The zero adjuster of a small stage needs a housing that guides its screw and carries the thrust. Measure everything from the frame's side face, outwards positive, on the adjuster's axis.

**Frame:** an M6 × 0.5 through thread in a wall 4.7 mm thick. Behind the wall is a pocket, where the housing must end at −5.

**Screw:** hardened steel. Its M5 × 0.25 thread lies between 5.6 and 9.9, and its 3.65 mm nose runs through to −7. It travels 0.4 mm each way and pushes back with 60 to 104 N. Its knob, 9 mm across, must stop on the housing's outer end at 11. On the way out, a 6 mm clip on the nose must stop on the inner end; at mid travel the clip's outer face is at −5.4. A small set screw has to lock the nose somewhere between 0 and 4.

**Overhead:** a moving table whose underside is 4.3 mm above the axis. Its edge is flush with the frame's face and can come out 0.15 mm.

Turned by hand now and then, for years, without seizing. 200 a year.

Hardened steel turning in a 0.25 mm pitch thread calls for a softer, unlike partner that won't seize: phosphor bronze. Thread and guide bore must share one axis, so both are turned in one chucking. Nickel plating follows, on the outside only.

The outside is 9 mm, to match the knob. At that size its top lies 4.5 mm above the axis, higher than the table's underside, so the table's edge would strike it. A neck 7.4 mm across and 0.8 long moves the full diameter out of reach and bears on the frame.

- The spigot is M6 × 0.5 and 5 mm long, with a 1.5 mm relief beside the neck so that it screws home.
- The bore is reamed to 3.7 mm for the 3.65 nose.
- The fine thread is 6.2 mm deep, so the screw's thread stays fully inside it at both ends of travel.
- An M2 cross hole at 2.6 mm takes the lock screw, which presses on the plain nose and spares the fine thread.

The model, in CadQuery:

```python
"""Barrel. The neck bears on the body at z = 0."""

import math
import cadquery as cq

EDGE = 0.3
BARREL_D, BARREL_END = 9, 11
NECK_D, NECK_L = 7.4, 0.8
SPIGOT_D = 6
SPIGOT_L = 5
SPIGOT_RELIEF_D, SPIGOT_RELIEF_L = 5.3, 1.5
FINE_D, FINE_PITCH, FINE_DEEP = 5, 0.25, 6.2  # steel in bronze; thread and nose run in MoS2 grease
NOSE_BORE = 3.7
LOCK_X = 2.6
LOCK_D = 2


def blind_thread(top, d, depth, pitch):
    """A tapped hole down from z = top, its core two pitches deeper, and the drill's point."""
    core, end = d - pitch, depth + 2 * pitch
    return turned([(0, top), (d / 2, top), (d / 2, top - depth), (core / 2, top - depth),
                   (core / 2, top - end), (0, top - end - point(core))])


def point(d):
    """The height of a 140 degree drill's point."""
    return d / 2 * math.tan(math.radians(20))


def turned(profile):
    """A piece revolved about z from (radius, z) corners."""
    return cq.Workplane("XZ").polyline(profile).close().revolve(360, (0, 0, 0), (0, 1, 0))


r, spigot, relief = BARREL_D / 2, SPIGOT_D / 2, SPIGOT_RELIEF_D / 2
barrel = turned([(0, -SPIGOT_L), (spigot - EDGE, -SPIGOT_L), (spigot, EDGE - SPIGOT_L), (spigot, -SPIGOT_RELIEF_L), (relief, -SPIGOT_RELIEF_L), (relief, 0),
                 (NECK_D / 2, 0), (NECK_D / 2, NECK_L), (r - EDGE, NECK_L), (r, NECK_L + EDGE), (r, BARREL_END - EDGE), (r - EDGE, BARREL_END), (0, BARREL_END)])
barrel = barrel.faces(">Z").workplane(origin=(0, 0, BARREL_END)).hole(NOSE_BORE)
barrel = barrel.cut(blind_thread(BARREL_END, FINE_D, FINE_DEEP, FINE_PITCH))
barrel = barrel.cut(cq.Workplane("XZ", origin=(0, 0, LOCK_X)).circle(LOCK_D / 2).extrude(-BARREL_D))

result = barrel
```
